Dirty water and air leave a scrubber's squeegee through a 34 mm port in a level steel plate, and a stub on top of that plate must take the suction hose. The hose has a rubber cuff of 35.8 mm bore that grips over 26 mm, and it runs to an opening in the chassis whose middle is 95 mm ahead of the port, 27 mm to its right and 141 mm above the plate's top. The squeegee swings 25° each way and drops 30 mm, so the hose is always bending; someone pulling it off may haul sideways with 100 N. The plate is mild steel and is painted after assembly; 400 a year.

The opening lies about 34° forward of vertical, so a stub leaning 30° sends the hose nearly straight to it, with no sharp bend at the cuff. A length of tube does this if its foot is sawn at 30°; no elbow or bending is needed.

The tube is 38.1 mm outside, which stretches the cuff by 6 %, with a 1.5 mm wall. Its 35.1 mm bore clears the 34 mm port, so no edge catches dirt. Along its axis it is 50 mm long. On the short side that leaves 39 mm: 26 for the cuff and 13 for the weld.

Mild steel S235 matches the plate, to which the stub is welded before both are powder coated. A sideways pull of 100 N at the tip gives 5 Nm at the foot, about 3 MPa.

CAD program (build123d, mm):

```python
"""Spigot. Drawn with the tube's axis upright along z and its foot slanting; the origin is the port's middle at the plate's top. On the level plate the tube leans ahead, with its short side (+y) in front."""

from build123d import *

HOSE_D = 38.1
SPIGOT_LEAN = 30
SPIGOT_L = 50


def rounded(corners, radius=0):
    """A polygon; a corner's third number is its radius."""
    with BuildSketch() as sketch:
        with BuildLine():
            Polyline(*[c[:2] for c in corners], close=True)
        make_face()
        for c in corners:
            if r := (c[2] if len(c) > 2 else radius):
                fillet(sketch.vertices().sort_by_distance((*c[:2], 0))[0], r)
    return sketch.sketch


def turned(*profile):
    """Revolves an outline of (radius, z) about the z axis."""
    with BuildSketch(Plane.XZ) as section:
        add(rounded(profile))
    revolve(section.sketch, Axis.Z)


def revolved(*profile):
    with BuildPart() as part:
        turned(*profile)
    return part.part


def ring(bore, outside, z0, z1):
    return revolved((bore / 2, z0), (outside / 2, z0), (outside / 2, z1), (bore / 2, z1))


with BuildPart() as part:
    add(ring(HOSE_D - 3, HOSE_D, -15, SPIGOT_L))
    split(bisect_by=Plane(Rot(SPIGOT_LEAN, 0, 0)))

result = part.part
```
